An indoor robot's laser scanner looks out through a slot round the front of its housing, and this part is the slot's back wall, which hides the inside. With x forward from the robot's middle and heights from the floor, the scanner's axis is at x = 354 on the centre line, and it needs 270 degrees of free view. The slot begins at x = 76 on both sides, where the housing's inner faces are 276.5 mm from the centre line.

Its ceiling is at 194 mm. The floor is a separate plastic piece at 135.6 mm that falls to 82 over its outer 57 mm and needs about 1.5 mm to move. Behind the wall, keep off a fan that reaches x = 205 within 40 mm of the centre line, and 30 mm posts at x = 132.5, 135 mm to each side. 200 a year, no load.

The limit of view runs from the scanner to the slot's rear ends: 278 mm back and 278 mm out, exactly 45 degrees behind sideways. The wall must stay behind those two lines and in front of fan and posts.

A blunt V does that with two bends of about 40 degrees. A 116 mm flat crosses the middle at x = 260, and straight legs run back to the housing's sides, where they have 0.5 mm of room. The ends are cut square, so their front corners stand 0.49 mm further out than the middle of the sheet's thickness. With the 0.5 mm measured at the middle, the corners would come within 0.01 mm of the sides, and a folded sheet scatters by more than that. Each leg therefore ends 0.64 mm sooner, which gives the corners their 0.5 mm. A 1.52 mm DC01 blank, lasered and folded, is enough for a wall that carries nothing; its top edge is welded to the ceiling.

The lower edge is cut to follow the floor. It runs 1.5 mm above the flat part and drops to 83.5 mm over the last 75 mm of each leg, so the plastic can grow without touching and no large gap opens at the sides.

The part in CadQuery (millimetres):

```python
"""Slot wall."""

import math
import cadquery as cq

T_SKIN = 1.52
T_PLATE = 7.94
DECK_L = 795
SHELL_W = 556
SLOT_X, SLOT_LOW, SLOT_TOP = 76, 82, 194
WALL_APEX = (260, 58)
WALL_GAP = 0.5
LIP_RUN = 57
LIP_T = 2.65
LIP_GAP = 1.5  # to shell and wall, for the formed sheet's scatter and its growth in the warm
CHASSIS_Z = 100  # the casters' height
CHASSIS_TOP = CHASSIS_Z + T_PLATE
LIP_POST_L = 25
LIP_Z = CHASSIS_TOP + LIP_POST_L + LIP_T

WALL_START = (SLOT_X - T_SKIN / 2, SHELL_W / 2 - T_SKIN - WALL_GAP)
WALL_ANGLE = math.atan2(WALL_START[1] - WALL_APEX[1], WALL_APEX[0] - WALL_START[0])
WALL_TRIM = T_SKIN / 2 / math.tan(WALL_ANGLE)  # gives the front corner of the square-cut end its gap
WALL_END = (WALL_START[0] + WALL_TRIM * math.cos(WALL_ANGLE), WALL_START[1] - WALL_TRIM * math.sin(WALL_ANGLE))
LIP_SLOPE = math.atan2(LIP_Z - SLOT_LOW, LIP_RUN)

low, high = SLOT_LOW + 1, LIP_Z + LIP_GAP
run = (high - low) / math.tan(LIP_SLOPE) / math.sin(WALL_ANGLE)
sin, cos = math.sin(WALL_ANGLE), math.cos(WALL_ANGLE)


def side(offset):
    """The end and the bend of the left half, offset outward from the middle of the sheet."""
    return [
        (WALL_END[0] + offset * sin, WALL_END[1] + offset * cos),
        (WALL_APEX[0] + offset, WALL_APEX[1] + offset * cos / (1 + sin)),
    ]


outer, inner = side(T_SKIN / 2), side(-T_SKIN / 2)[::-1]
section = outer + [(x, -y) for x, y in outer[::-1]] + [(x, -y) for x, y in inner[::-1]] + inner

wall = (
    cq.Workplane("XY", origin=(0, 0, low))
    .polyline(section)
    .close()
    .extrude(SLOT_TOP - low)
    .edges("|Z")
    .edges(">>X[-2]")
    .fillet(2 * T_SKIN)
    .edges("|Z")
    .edges(">X")
    .fillet(3 * T_SKIN)
)
wall = wall.cut(
    cq.Workplane("XY").box(
        DECK_L, 2 * (WALL_START[1] - run * sin) - 4 * T_SKIN, high, centered=(True, True, False)
    )
)

# the lower edge follows the lip
below_lip = (
    cq.Workplane(cq.Plane(origin=(*WALL_START, 0), xDir=(cos, -sin, 0), normal=(-sin, -cos, 0)))
    .polyline([(0, low), (0, 0), (2 * run, 0), (2 * run, high), (run, high)])
    .close()
    .extrude(2 * T_SKIN, both=True)
)
wall = wall.cut(below_lip).cut(below_lip.mirror("XZ"))

result = wall
```
